The rear end of an indexer's camshaft needs a removable bearing carrier that closes the housing and also supports the reducer. Depths are in mm from the shim face, inward negative.

- Housing: bore 110 H7; eight M6 threads on a 124 circle, the first 22.5° from the horizontal.
- Taper bearing cup: 72 across, 15 wide, back at -14; its cage must run free behind it.
- Shaft seal 31.75 x 54 x 9.5, outer face at 12.
- O-ring 106 x 2.5 against the housing bore.
- Reducer adapter: seats at 12, with a 138 recess that centres on this part; six M8 screws on a 90 circle, the first 30° from the horizontal, enter 15 deep.
- Outward thrust 7.6 kN, rarely 12 kN; reducer reaction 138 N m, drive about 17 kg.
- Oil inside, 300 units a year.

Thrust, reducer torque and the drive's weight all pass through this flange, and a steel bearing cup sits in it. Cast iron expands nearly like the cup, so the seat keeps its fit as the unit warms, which aluminium would not do as well.

It is sand cast on a core that forms the bore. Spigot, shim face and cup seat are then turned in one chucking, because any error between them tilts the bearing.

The spigot reaches 32 mm in. The cup has an 18 mm long seat and a shoulder at -14 mm, with a 63 mm relief 2.5 mm deep behind it for the cage. The O-ring groove is at -7 mm. The flange is 12 mm thick, enough to sink the eight M6 heads 6.5 mm so the adapter seats flat over them. At 12 kN each screw takes 1.5 kN. The six M8 threads are 17 mm deep and stay blind, so no oil follows them.

The part in FreeCAD (millimetres):

```python
"""Cartridge. Carries the rear bearing cup and seal; z = 0 lies on the shim."""

import math

import FreeCAD as App
import Part
from FreeCAD import Vector

SLIP = 0.03  # off a spigot or shaft that slides in
SPIGOT_PLAY = 0.07  # f7 in H7, off a wide pilot that centres a cover or flange
SHIM = 0.5  # a pack that is chosen in steps of 0.05 to set a pair of bearings; drawn and cut as one leaf
EDGE = 0.5
PITCH = {2.5: 0.45, 4: 0.7, 5: 0.8, 6: 1, 8: 1.25, 10: 1.5, 12: 1.75}
CLEAR = {4: 4.5, 6: 6.6, 8: 9, 12: 13.5}
COUNTERBORE = {6: 11, 8: 13.5}
CAM_BEARING = (35, 72, 18.25)  # 30207
CAMSHAFT_SEAL = (31.75, 54, 9.5)
O_RING = (106, 2.5)
O_GROOVE_W = 3.4
O_RING_Z = -7
BOX_Y = 135.5
BOSS_Y = 104  # inner end of the camshaft's bearing seats
CAGE_ROOM = (63, 2.5)  # behind a bearing cup
CUP_Y = 122  # backs of the bearing cups
SPIGOT_D = 110
LID_D = 138
LID_SCREW_R = 62
LID_SINK = 6.5
CARTRIDGE_T = 12
CARTRIDGE_SCREWS = 8  # they hold the cam's thrust and the drive's torque
CARTRIDGE_Y = BOX_Y + SHIM
ADAPTER_SCREW_R = 45
ADAPTER_SCREWS = 6
ADAPTER_THREAD_L = 17


def circle_of(r, n, z, start=0):
    angles = [math.radians(start + 360 * k / n) for k in range(n)]
    return [Vector(r * math.cos(a), r * math.sin(a), z) for a in angles]


def turned(*points):
    """Revolves an outline of (radius, z) about z."""
    corners = [Vector(x, 0, z) for x, z in points]
    outline = Part.Face(Part.makePolygon(corners + corners[:1]))
    return outline.revolve(Vector(0, 0, 0), Vector(0, 0, 1), 360)


def drill(shape, places, d, depth):
    """Holes that go down from each place."""
    return shape.cut([Part.makeCylinder(d / 2, depth, place, Vector(0, 0, -1)) for place in places])


def tap(shape, places, d, depth):
    """Blind metric threads, drilled three pitches deeper."""
    shape = drill(shape, places, d, depth)
    return drill(shape, places, round(d - PITCH[d], 1), depth + 3 * PITCH[d])


def counterbore(shape, places, d, sink, depth):
    shape = drill(shape, places, CLEAR[d], depth)
    return drill(shape, places, COUNTERBORE[d], sink)


def o_groove(r, ring, z):
    """Outline points of an O-ring's groove in a spigot, from above."""
    half = O_GROOVE_W / 2
    return [(r, z + half), (ring[0] / 2, z + half), (ring[0] / 2, z - half), (r, z - half)]


CARTRIDGE_CIRCLE = circle_of(LID_SCREW_R, CARTRIDGE_SCREWS, CARTRIDGE_T, 180 / CARTRIDGE_SCREWS)
ADAPTER_CIRCLE = circle_of(ADAPTER_SCREW_R, ADAPTER_SCREWS, CARTRIDGE_T, 180 / ADAPTER_SCREWS)

r, rim, cup, seal = (SPIGOT_D - SLIP) / 2, (LID_D - SPIGOT_PLAY) / 2, CAM_BEARING[1] / 2, CAMSHAFT_SEAL[1] / 2
nose, back, seal_seat = BOSS_Y - CARTRIDGE_Y, CUP_Y - CARTRIDGE_Y, CARTRIDGE_T - CAMSHAFT_SEAL[2]
cartridge = turned(
    (seal, CARTRIDGE_T - 1), (seal + EDGE, CARTRIDGE_T), (rim - EDGE, CARTRIDGE_T), (rim, CARTRIDGE_T - EDGE), (rim, 0), (r, 0),
    *o_groove(r, O_RING, O_RING_Z), (r, nose + 2), (r - 1, nose),
    (cup + EDGE, nose), (cup, nose + EDGE), (cup, back), (CAGE_ROOM[0] / 2, back), (CAGE_ROOM[0] / 2, back + CAGE_ROOM[1]),
    (seal - 4, back + CAGE_ROOM[1]), (seal - 4, seal_seat), (seal, seal_seat))
cartridge = counterbore(cartridge, CARTRIDGE_CIRCLE, 6, LID_SINK, CARTRIDGE_T)
cartridge = tap(cartridge, ADAPTER_CIRCLE, 8, ADAPTER_THREAD_L)

result = cartridge
Part.show(result)
```
